A small hose pump and its gear motor stand in a drip tray on a spraying drone, joined through this part. The pump's axis is level, 26.5 mm above the tray's floor. The motor is 28 mm across, with a 10 mm pilot and two M3 threads on a 20 mm circle, level with the axis; the pump housing sits against the other side and shares those screws. Under the motor, the tray's flat floor reaches 21.5 mm out from the housing's face and 23.5 mm to either side of the axis. Torque peaks at 0.8 N m and the motor weighs 165 g. The operator takes the pump out with a hand key to change its hose. Leaked chemicals wet the part. We use 6,000 a year.

The pump needs an upright face and a flat foot, which one bend in a 2 mm sheet gives. I laser cut it from 5052-H32, which resists corrosion well even bare and takes a 2 mm inside radius that 6061-T6 might crack at.

The upright sits between motor and housing, with a 10.2 mm hole for the pilot and two holes for the shared screws. The foot lies under the motor, where there is room, and is 21 mm long. The part is 46 mm wide, so it clears the rounded corners of the tray.

Two M3 holes in the foot stand 18 mm to either side of the axis. The motor's radius is 14 mm, so a key reaches both screws straight from above with the motor in place. The 0.8 N m doesn't reach them: it closes between motor and housing through the two shared screws, with 40 N across each at their 20 mm spacing. The foot's screws are left with weight, shaking and the pull of the hoses.

CAD program (OpenSCAD, mm):

```openscad
// Pump bracket.

$fn = 96;

ARM_Z = 276;
CLEAR = 3.4;  // M3
PLATE_T = 3;
SOCKET_H = 42;
TOP_Z = ARM_Z + SOCKET_H / 2 + PLATE_T;
PUMP_Z = 328;
PUMP_PCD = 20;
PUMP_PILOT = 10;
BRACKET_T = 2;
BRACKET_W = 46;
BRACKET_FOOT = 21;
BRACKET_TOP = 18;
BRACKET_SCREW = [13, 18];
DRIP_T = 1.5;
BRACKET_Z = TOP_Z + DRIP_T;

SIDES = [-1, 1];
eps = 0.01;

t = BRACKET_T;
axis = PUMP_Z - BRACKET_Z;

// Points of a quarter bend about (2t, 2t)
function bend(r, start, end, steps = $fn / 4) =
    [for (i = [0:steps])
        let (a = start + (end - start) * i / steps)
        [2 * t + r * cos(a), 2 * t + r * sin(a)]];

module profile() {
    polygon(concat(
        [[BRACKET_FOOT, 0], [BRACKET_FOOT, t]],
        bend(t, 270, 180),
        [[t, axis + BRACKET_TOP], [0, axis + BRACKET_TOP]],
        bend(2 * t, 180, 270)
    ));
}

module pump_holes() {
    circle(r = PUMP_PILOT / 2 + 0.1);
    for (side = SIDES)
        translate([side * PUMP_PCD / 2, 0])
            circle(d = CLEAR);
}

module bracket() {
    difference() {
        rotate([90, 0, 0])
            linear_extrude(BRACKET_W, center = true)
                profile();

        translate([-eps, 0, axis])
            rotate([90, 0, 90])
                linear_extrude(t + 2 * eps)
                    pump_holes();

        for (side = SIDES)
            translate([BRACKET_SCREW[0], side * BRACKET_SCREW[1], -eps])
                cylinder(h = t + 2 * eps, d = CLEAR);
    }
}

bracket();
```
